In a drone's three-axis camera mount, one link joins the pan motor above to the roll motor behind the camera. From the point where the axes cross, with z up and y aft, the pan motor's face looks down at z 47.5, and the roll motor's foot looks aft at y 53 on the roll axis; each takes two M2.5 screws 6 mm either side in x and has a 4.6 mm hole for leads, which must run on from one to the other. What rolls weighs 0.2 kg with its motor and, as it rolls and tilts, reaches up to 36.6 mm above the roll axis, a tray lies above at z 48.5 with the ends of its rubber dampers down at z 47, and as the link pans ±90° other units stand 61 mm from the pan axis; landings reach 7 g, it stays dry, and 100 a year are needed.

An L is the shortest way round the sweep. The upper limb is 8 mm thick with its underside at z 37.5, which clears the rolling parts by just under 1 mm, and a boss lifts it to the motor's face. The rear limb is 6 mm thick and ends in a 27 mm disc for the roll motor. Its rim passes 60.5 mm from the pan axis, so the room behind is nearly used up.

Both limbs are 18 mm wide and split by a 4.6 mm slot, in which the leads lie from one motor to the other. That leaves two strips of 6.7 mm. At 7 g, 0.2 kg pulls 14 N; even at a full 56 mm this is 0.8 N m and about 10 MPa.

Sintered nylon carries that, is light on the pan motor and forms the slot and sunk screw seats without tooling. The seats leave 3 mm under each head.

The part in build123d (millimetres):

```python
"""Pan arm. Origin where the three gimbal axes meet."""

from build123d import *

TRAY_Z = 175
TRAY_T = 3
GIMBAL_Y = -183
GIMBAL_Z = 126.5
POD_D = 27
POD_H = 14
POD_BORE = 4.6
POD_SCREW_R = 6
DAMPER_H = 10
LINK_T, LINK_W, PAN_ARM_T, SCREW_GRIP = 6, 18, 8, 3
ROLL_FACE_Y, TILT_FACE_X = 39, -13
M25_CLEAR = 2.9
M25_SPOT = 5.2
UP = (Align.CENTER, Align.CENTER, Align.MIN)
DOWN = (Align.CENTER, Align.CENTER, Align.MAX)
FLIP = Rot(180, 0, 0)
TRAY_TOP = TRAY_Z + TRAY_T
GIMBAL_PLATE_Z = TRAY_TOP + DAMPER_H
PAN_FACE = GIMBAL_PLATE_Z - POD_H - GIMBAL_Z
GIMBAL = Pos(0, GIMBAL_Y, GIMBAL_Z)
PODS = [  # pan, roll, tilt: local z runs from the stator's foot to the rotor's face, the screws lie on local x
    GIMBAL * Pos(0, 0, PAN_FACE + POD_H) * FLIP,
    GIMBAL * Plane((0, ROLL_FACE_Y + POD_H, 0), (0, 0, 1), (0, -1, 0)).location,
    GIMBAL * Plane((TILT_FACE_X - POD_H, 0, 0), (0, 0, 1), (1, 0, 0)).location,
]
POD_FEET = [PODS[0], PODS[1] * Rot(0, 0, 90), PODS[2]]  # the foot's screws lie either side of the cable slot


def pod_holes(depth):
    """What a gimbal motor standing on z = 0 needs below it: a way for the cables and two sunk screws."""
    with BuildPart() as holes:
        Cylinder(POD_BORE / 2, depth, align=DOWN)
        with GridLocations(2 * POD_SCREW_R, 0, 2, 1):
            Cylinder(M25_CLEAR / 2, depth, align=DOWN)
            with Locations((0, 0, -SCREW_GRIP)):
                Cylinder(M25_SPOT / 2, depth - SCREW_GRIP, align=DOWN)
    return holes.part


front, top = ROLL_FACE_Y + POD_H, PAN_FACE - 2
back, under = front + LINK_T, top - PAN_ARM_T
with BuildPart() as arm:
    with BuildSketch(Plane.YZ) as side:
        Polygon((0, under), (front, under), (front, 0), (back, 0), (back, top), (0, top), align=None)
        fillet(side.vertices().filter_by(lambda v: v.X == back and v.Y == top), 12)
        fillet(side.vertices().filter_by(lambda v: v.X == front and v.Y == under), 6)
    extrude(amount=LINK_W / 2, both=True)
    with Locations((0, 0, under)):
        Cylinder(POD_D / 2 - 1, PAN_FACE - under, align=UP)
    with Locations(Pos(0, front) * Rot(-90, 0, 0)):
        Cylinder(POD_D / 2, LINK_T, align=UP)
    with Locations((0, back / 2 + 1, 0)):  # cable slot
        Box(POD_BORE, back + 2, PAN_FACE - 1, align=UP, mode=Mode.SUBTRACT)
    for face, depth in ((Pos(0, 0, PAN_FACE), PAN_FACE - under), (GIMBAL.inverse() * POD_FEET[1], LINK_T)):
        add(pod_holes(depth).moved(face), mode=Mode.SUBTRACT)

result = arm.part
```
